The left hand of a toy robot, with curled fingers and a thumb, is fixed in the forearm and carries nothing. Datum: the forearm's axis at the wrist; x outward from the body, z up into the arm.

- The wrist is 27 mm across. Its opening runs from x −1.5 to 8.1 mm and is 20.2 mm wide, with outer corners of 4 mm radius.
- Inside, at z 16.5, two posts face each other at x 5.75 and 8.05. A 2.95 mm pin joins them.
- At the same height a rib touches whatever reaches x −1.5.
- The forearm is two halves, which close along x over the hand.
- Fingertips may be pulled or pushed sideways, along x, with 67 N. They are about 25 mm below the wrist.
- It falls with the toy from 0.9 m.
- Volume: 100,000 a year.

67 N at the fingertips, 25 mm from the wrist, bends the root with 1.7 N m. A flat tab would be weak there, so the hand goes on into the forearm as a channel: 20 mm wide, 9.5 mm deep and 21 mm long, with 2.2 mm walls. Its section modulus is about 90 mm³, which gives 1,700/90 = 19 MPa, roughly half of what ABS stands.

The channel's back lies between the two posts, and a 3.05 mm hole takes the pin. Its edges rest on the rib. Wrist and pin, 16.5 mm apart, hold the hand without a screw.

The hand itself, but for two creases in the thumb, is a shell 2 to about 4 mm thick, moulded in ABS and open toward the palm. A solid hand would sink and cool slowly. So would a solid thumb, 5.5 mm thick beside a side wall of 2.1 mm. The palm's hollow therefore runs on 3.3 mm into the thumb, which leaves walls of about 2.2 mm there, and 1.6 mm under the creases. Four fingers curl on a radius of 25 mm, with grooves between them and a crease at each knuckle. The thumb lies along the forefinger rather than standing free, so it cannot snap off in a fall.

The model, in CadQuery:

```python
"""Left hand. The origin is the elbow; the brief's datum, on the forearm's axis at the wrist, lies at y 1.5, z -49."""

import math
import cadquery as cq


def polar(radius, angle, about=(0, 0)):
    return about[0] + radius * math.cos(math.radians(angle)), about[1] + radius * math.sin(math.radians(angle))


def both(half):
    """A symmetric outline from its half on the positive side."""
    return [*half, *((-p[0], *p[1:]) for p in half[::-1] if p[0])]


WRIST = -49.0
FOREARM_Y = 1.5  # its axis passes under the elbow
WRIST_PEG = (FOREARM_Y, WRIST + 16.5)
STUMP = (8.0, 10.0, 21.0)
STUMP_WALL = 2.2
GRIP, HAND_R, KNUCKLES = (-14.5, WRIST + 0.1), 25.0, (-22, -45, -68)  # the fingers curl about this (x, z)
HAND_HALF, FINGERS, PALM_RIM = 11.0, 4, ((-1.5, -30), (-1.5, -57), (-4.5, -64.5), (-13.8, -70), (-13.8, -90))


def contour(outline, to_space, grow=0.0):
    """A closed wire through corners (u, v) or (u, v, radius), moved outward by grow."""
    corners = [cq.Vector(p[0], p[1]) for p in outline]
    sense = math.copysign(1, sum(a.cross(b).z for a, b in zip(corners, corners[1:] + corners[:1])))
    runs = []
    for k, p in enumerate(corners):
        a, b = (p - corners[k - 1]).normalized(), (corners[(k + 1) % len(corners)] - p).normalized()
        turn = math.atan2(a.cross(b).z, a.dot(b))
        p = p + cq.Vector(a.y + b.y, -a.x - b.x) * (sense * grow / (1 + a.dot(b)))
        if len(outline[k]) > 2 and outline[k][2]:
            r = max(outline[k][2] + grow * sense * math.copysign(1, turn), 0.15)
            leg = r * math.tan(abs(turn) / 2)
            runs.append([p - a * leg, p + (b - a).normalized() * (r / math.cos(turn / 2) - r), p + b * leg])
        else:
            runs.append([p])
    runs = [[to_space(p.x, p.y) for p in run] for run in runs]
    edges = []
    for run, after in zip(runs, runs[1:] + runs[:1]):
        if len(run) == 3:
            edges.append(cq.Edge.makeThreePointArc(*run))
        if (run[-1] - after[0]).Length > 1e-5:
            edges.append(cq.Edge.makeLine(run[-1], after[0]))
    return cq.Wire.assembleEdges(edges)


def prism(outline, a, b, draft, true_at):
    """An outline in (y, z) drawn from a to b along x, narrowing by the draft."""
    lean = math.tan(math.radians(draft))
    ends = [contour(outline, lambda u, v: cq.Vector(s, u, v), -lean * (s - true_at)) for s in (a, b)]
    return cq.Solid.makeLoft(ends, True)


def stump():
    """The part of the hand that fills the forearm's channel."""
    back, half, length = STUMP
    return (
        cq.Workplane("XY", origin=(0, FOREARM_Y, WRIST - 1.6))
        .polyline([(PALM_RIM[0][0], -half), (back, 0.2 - half), (back, half - 0.2), (PALM_RIM[0][0], half)])
        .close()
        .extrude(length + 1.6)
        .edges("|Z").edges(">X").fillet(4)
    )


def hand_section(angle, radius, groove, room=False):
    """A cut across the four fingers, or across the palm's hollow, on a ray from the middle of the grip."""
    pitch = 2 * HAND_HALF / FINGERS
    back = [(HAND_HALF + 0.3, 0, 2.2), (pitch + 0.9, 0, 1.2), (pitch, -groove), (pitch - 0.9, 0, 1.2), (0.9, 0, 1.2), (0, -groove)]
    outline = both([(HAND_HALF - 1.4, -13), (HAND_HALF - 1.7, 0, 3)] if room else [(HAND_HALF + 0.8, -12), *back])

    def to_space(y, out):
        x, z = polar(radius + out, angle, GRIP)
        return cq.Vector(x, FOREARM_Y + y * (1 - 0.0018 * x), z)
    return contour(outline, to_space)


def hand_form():
    """The back of the hand, with a crease at each knuckle."""
    sections = [hand_section(-1.5, HAND_R - 1.5, 0.1), hand_section(-7, HAND_R, 0.1)]
    for angle in KNUCKLES:
        sections += [hand_section(angle + turn, HAND_R + rise, 1.0) for turn, rise in ((1.8, 0.6), (0, 0.3), (-1.8, 0.6))]
    return cq.Solid.makeLoft([*sections, hand_section(-90, HAND_R + 0.4, 1.0)], True)


def palm_room():
    return cq.Solid.makeLoft([hand_section(angle, HAND_R - 3, 0, True) for angle in (-11.5, *KNUCKLES, -91)], True)


def palm_side():
    """All that lies inward of the hand's rim."""
    return (
        cq.Workplane("XZ")
        .polyline([*PALM_RIM, (-50, PALM_RIM[-1][1]), (-50, PALM_RIM[0][1])])
        .close()
        .extrude(30, both=True)
    )


def stump_room():
    back, half = STUMP[0] - STUMP_WALL, STUMP[1] - STUMP_WALL
    room = (
        cq.Workplane("XY", origin=(0, FOREARM_Y, WRIST - 2))
        .polyline([(-3, -half - 0.1), (back, 0.1 - half), (back, half - 0.1), (-3, half + 0.1)])
        .close()
        .extrude(STUMP[2] + 3)
        .edges("|Z").edges(">X").fillet(2)
    )
    drafted = cq.Workplane("YZ", origin=(-3, 0, WRIST + 15)).rect(40, 30).extrude(13, taper=1)
    return room.intersect(drafted)


def make_hand():
    edge = FOREARM_Y - HAND_HALF
    # the thumb lies along the forefinger
    thumb = prism([(edge + 2, -50.5), (edge - 2.6, -52.5, 2), (edge - 4, -56.2), (edge - 3.4, -57), (edge - 4, -57.8), (edge - 3.8, -60.7), (edge - 3.2, -61.5), (edge - 3.7, -62.3), (edge - 3.2, -66, 2), (edge + 2, -68)], -8, 2.5, 4, true_at=-2)
    hand = cq.Workplane(obj=hand_form()).union(cq.Workplane(obj=thumb)).cut(cq.Workplane(obj=palm_room())).cut(palm_side())
    # the palm's hollow runs on into the thumb, which would sink if it were solid
    hollow = prism([(edge + 4, -53), (edge - 0.9, -54.1, 1), (edge - 1.8, -56.5), (edge - 1.3, -64, 1), (edge + 4, -64)], -8, 0.3, 4, true_at=-2)
    hand = hand.cut(cq.Workplane(obj=hollow))
    # the channel that the forearm holds
    peg_hole = cq.Workplane("YZ", origin=(0, *WRIST_PEG)).circle(3.05 / 2).extrude(STUMP[0] + 1)
    return hand.union(stump()).cut(stump_room()).cut(peg_hole)


result = make_hand()
```
